A vertical slide stands on a moving foot plate, and this upright joins the two; 120 a year. Heights are from the foot's top, widths from the centreline. The slide's 170 mm wide body lies flat against the front, with 9 mm holes in its 6 mm floor for M8 x 16 screws at ±22 mm and heights of 50, 150, 260 and 340 mm. Two ribs, 15 mm wide, stand behind at ±77.5 mm and take the fore-and-aft bending with the slide. Each has M6 threads in its front edge at heights of 42.75, 167.75, 292.75 and 355.25 mm. The foot has holes for three M6 screws from below, at 0 and ±50 mm, 6 mm behind the upright's front. Two brackets for a cable pole are held from behind by M6 screws at 210 and 375 mm on the centreline. The slide's load brings about 70 N m sideways, in the plane of the upright, and a similar moment fore and aft. It all travels, so weight counts.

The upright works as the web between slide and ribs, so a flat plate will do. 6061 keeps the travelling weight down to about 2.2 kg. It is 170 mm wide like the slide, and 405 mm high to take in the upper pole bracket. In its own plane it is 170 mm deep, so the sideways 70 N m is no trouble.

The threads set the 12 mm thickness. The M8 screws engage 10 mm after passing the slide's floor. Three M6 threads enter the lower edge from the foot, with 3 mm of metal left on either side of them.

The rib screws come from the front, where the slide must lie flat. Their counterbores are 7 mm deep for 6 mm heads, which leaves 5 mm to clamp. The eight M8 and two M6 holes go right through, so they are simple to tap.

CAD program (CadQuery, mm):

```python
"""Column back."""

import cadquery as cq

BASE_BOLTS = 44
HALF = 85
Z_BASE_BOLTS = (50, 150, 260, 340)  # above the column foot
UPRIGHT_T, UPRIGHT_H, UPRIGHT_BOLTS = 12, 405, (-50, 0, 50)
RIB_T = 15
RIB_FIRST = 74
RIB_PITCH = 62.5
POLE_SEAT_Z = (210, 375)
PITCH = {3: 0.5, 4: 0.7, 5: 0.8, 6: 1, 8: 1.25, 10: 1.5, 16: 2}  # ISO 261
CLEARANCE = {3: 3.4, 4: 4.5, 5: 5.5, 6: 6.6, 8: 9, 10: 11}  # ISO 273
COUNTERBORE = {4: 8, 5: 9.5, 6: 11, 8: 15}
SIDES = (-1, 1)

RIB_SCREW_Z = [RIB_FIRST + RIB_PITCH * (k - 0.5) for k in (0, 2, 4, 5)]
RIB_Y = HALF - RIB_T / 2


def make_column_back():
    t = UPRIGHT_T
    plate = cq.Workplane("XY").box(t, 2 * HALF, UPRIGHT_H, centered=(False, True, False))
    plate = (
        plate.faces("<X").workplane(origin=(0, 0, 0))
        .pushPoints([(s * BASE_BOLTS / 2, z) for s in SIDES for z in Z_BASE_BOLTS])
        .hole(8)
        .pushPoints([(0, z) for z in POLE_SEAT_Z])
        .hole(6)
        .pushPoints([(s * RIB_Y, z) for s in SIDES for z in RIB_SCREW_Z])
        .cboreHole(CLEARANCE[6], COUNTERBORE[6], 7)
    )
    # Blind threads, drilled three pitches deeper.
    return (
        plate.faces("<Z").workplane(origin=(t / 2, 0, 0))
        .pushPoints([(0, y) for y in UPRIGHT_BOLTS])
        .cboreHole(6 - PITCH[6], 6, 14, depth=14 + 3 * PITCH[6])
    )


result = make_column_back()
```
